- Protects a motor's two leads where they pass through a cast wall of a robot; two places on each robot, 300 a year.
- Hole: 34 mm, straight, in a wall 13 mm thick.
- Datum: the wall's outer face. In one of the two places this face ends 1 mm beyond the hole on one side, at a step 4 mm deep. Inside, the casting is clear for at least 8 mm round the hole.
- Leads: 14 mm and 7 mm, side by side. They may leave the hole at a slight angle.
- It goes in from outside by hand and must stay there through years of shaking.
- Dust, traces of grease, 0 to 40 °C.

Stock grommets are made for sheet metal and don't span 13 mm, so this one is moulded in NBR, which stands grease.

The body is 34.4 mm across, 0.4 over the hole, so it sits tight. A lip at each end holds the wall. The outer one overlaps it by 5 mm and stops the grommet when it is pushed home. At the step it hangs over by up to 4 mm, but over three quarters of its round it bears in full. The inner one overlaps by only 2.5 mm, since it has to squeeze through the hole, and its edge is chamfered to ease it in. The tip is still 36 mm across, 2 over the hole, so that end is pinched to start it. Both are 3 mm thick.

Side by side the leads measure 21 mm, so the bore is 22 mm at its middle. From there it opens by 6° toward both ends, to about 24 mm. The leads can then leave at an angle without bearing on an edge, and the mould's core can part in the middle.

CAD program (CadQuery, mm):

```python
"""Lead grommet."""

import cadquery as cq

GROMMET_GRIP, LEAD_BUNDLE = 0.4, 22
GROMMET_WALL = 13
GROMMET_LIPS = (5, 2.5)
GROMMET_LIP_T = 3
GROMMET_FLARE = 6

LEAD_HOLE = 34

rim = (LEAD_HOLE - LEAD_BUNDLE) / 2

grommet = (
    cq.Workplane("XY")
    .circle(LEAD_HOLE / 2 + GROMMET_GRIP / 2)
    .extrude(-GROMMET_WALL)
)
for z, lip in zip((0, -GROMMET_WALL - GROMMET_LIP_T), GROMMET_LIPS):
    grommet = grommet.union(
        cq.Workplane("XY", origin=(0, 0, z))
        .circle(LEAD_HOLE / 2 + lip)
        .extrude(GROMMET_LIP_T)
    )
grommet = grommet.faces("<Z or >Z").edges().chamfer(GROMMET_LIP_T / 2)

# The bore flares from mid-wall towards both ends
flare = (
    cq.Workplane("XY", origin=(0, 0, -GROMMET_WALL / 2))
    .circle(LEAD_HOLE / 2 - rim)
    .extrude(GROMMET_WALL, taper=-GROMMET_FLARE)
)
grommet = grommet.cut(flare).cut(flare.mirror("XY", (0, 0, -GROMMET_WALL / 2)))

result = grommet
```
